- A thumb catch in the lever of a sprayer's hand valve. Tipped 30° on, it holds a squeezed lever in. Tipped on with the lever at rest, it blocks the lever.
- Datum: its pivot axis, across the lever. "In" is toward the valve body, "up" along the lever to the lever's own hinge.
- Lever: snap seats for a 4 mm axle, open outward, 22 mm between their ends. Its back lies 2 mm out, with a window 17.6 wide and 7.4 high for fitting. On each side wall a ridge stands 7.8 mm from the middle, 9.5 mm in, between the off and on positions.
- Catch on the body: an upright 4.4 mm wide, 2.3 to 4.8 mm in with the lever squeezed, its top 0.7 mm up. At rest the lever stands 6 mm further out.
- Load: 19 N outward.
- It must click at both positions.
- 100,000 a year.

Spring arms that flex at every use call for acetal, and one moulding in red holds tab, axle, hook and arms.

The hook reaches over the catch, and its lip drops behind it, 5.25 mm in. That leaves 0.4 mm of play before it takes the lever's load. With the lever at rest, the catch's front is 8.3 mm in and the hook's end 7.45 mm, so the hook meets it after 0.9 mm and stops the lever.

Two arms, 3.2 × 1 mm, run in from the axle. Each has a pip that stands 8.6 mm from the middle, so it must bend 0.8 mm to pass its ridge. Over the free 7.5 mm that strains the root by 1.5 × 1 × 0.8 / 7.5² = 2.1%.

The axle is 21.6 mm long. Over the pips the part is 17.2 mm wide, and passes the window. The thumb tab is 10 mm wide and reaches 18 mm from the axle.

The part in CadQuery (millimetres):

```python
"""Trigger lock. Thumb tab, axle, hook and two spring arms, as it stands when on."""

import cadquery as cq

LEVER_TOP = 10.5
LOCK_X = 8.5
LOCK_SWING = 30
LOCK_HOOK = 5.25
LOCK_AXLE = 4
LOCK_HALF = 10.8
THUMB_W = 10
HOOK_W = 5
DETENT_L = 9.5
DETENT_Y = 7.5
DETENT_T = 1
DETENT_W = 3.2
PIP_H = 1.1

top, axle = LEVER_TOP - LOCK_X, LOCK_AXLE / 2

tab = (
    cq.Workplane("XZ")
    .polyline([(0, -1.8), (top, -1.8), (top, -4.8), (top + 1.2, -4.8), (top + 3.2, -1.8), (18, -1.5), (18, 1.5), (0, 1.8)])
    .close()
    .extrude(THUMB_W / 2, both=True)
    .edges("|Y and >X")
    .fillet(1.2)
    .rotate((0, 0, 0), (0, -1, 0), LOCK_SWING)
)

hook = (
    cq.Workplane("XZ")
    .polyline([(0, 0.8), (-LOCK_HOOK, 0.8), (-LOCK_HOOK, -1.5), (-LOCK_HOOK - 2.2, -1.5), (-LOCK_HOOK - 2.2, 3.2), (-0.8, 2.8), (0.8, 1.8)])
    .close()
    .extrude(HOOK_W / 2, both=True)
)

lock = tab.union(hook).union(cq.Workplane("XZ").circle(axle).extrude(LOCK_HALF, both=True))

arm_l = DETENT_L + DETENT_W / 2
arm = cq.Workplane("XY", origin=(-arm_l, DETENT_Y - DETENT_T, 0)).box(
    arm_l, DETENT_T, DETENT_W, centered=(False, False, True)
)
pip = (
    cq.Workplane("XY", origin=(-DETENT_L, DETENT_Y, 0))
    .polyline([(0, 0), (0.5 + PIP_H - 0.05, 0), (0.5, PIP_H), (0, PIP_H)])
    .close()
    .revolve(360, (0, 0, 0), (0, 1, 0))
)
arm = arm.union(pip)

result = lock.union(arm).union(arm.mirror("XZ"))
```
